This is the lower of two guard rails that run round the sides and rear of a small tracked machine, to keep hedges and gateposts off its covers. It has no rated load, but it will be knocked, scraped and pulled by hand.

Datum: mid-machine, x forward, y to the sides, z up, in mm. The rail's centre height is z 535. At the front it is welded to upright plates whose outer faces are y ±264, between x 572 and 630. At the rear it lies in saddles for a 25 mm tube, centred at x −660, near y ±207. Four struts, cut to suit, join it to the upper rail at x −440 and 80; that rail runs at y ±355, z 697.

Covers reach y ±330 just below it. The tracks reach y ±497, and the rail must stay inside them. Outdoors, washed often. 150 a year.

Paint would not survive gateposts, so the rail is bare stainless 304 tube, 25 × 2 mm, bent and welded up.

The sides run at y ±405. That puts the tube's outer face at 417, 80 mm inside the tracks and well outside the covers, so the rail meets a post before the body does. It also stands 50 mm further out than the upper rail, and the struts lean inwards.

At x 295 each side turns in by 26° to reach the front plates, then turns straight again at y 276.5. There the tube just touches the plate's face, with about 50 mm of straight length to weld along. The rear is one straight bar through both saddles.

All six bends have the same 60 mm centreline radius, so one set of bending tools does them. The developed length is about 3.4 m. The open front ends take plugs.

The part in build123d (millimetres):

```python
"""Lower rail. x and y are from the brief's datum; z = 0 is the rail's centre height, the brief's z 535."""

from build123d import *

BACK = (-1, 0, 0)
RAIL_D = 25
RAIL_WALL = 2
RAIL_R = 60
CHEEK_T = 4
LOW_RAIL = dict(z=535, y=405, rear=-660, kink=295, neck=556, end=622)
EAR_Y = 260
RAIL_END_Y = EAR_Y + CHEEK_T + RAIL_D / 2


def rail_corners(rail):
    half = [(rail["end"], RAIL_END_Y), (rail["neck"], RAIL_END_Y), (rail["kink"], rail["y"]), (rail["rear"], rail["y"])]
    return [*half, *[(x, -y) for x, y in half[::-1]]]


rail = LOW_RAIL

corners = rail_corners(rail)
with BuildPart() as bent:
    with BuildLine() as path:
        FilletPolyline(*corners, radius=RAIL_R)
    with BuildSketch(Plane((*corners[0], 0), z_dir=BACK)):
        Circle(RAIL_D / 2)
        Circle(RAIL_D / 2 - RAIL_WALL, mode=Mode.SUBTRACT)
    sweep(path=path.wire())

result = bent.part
```
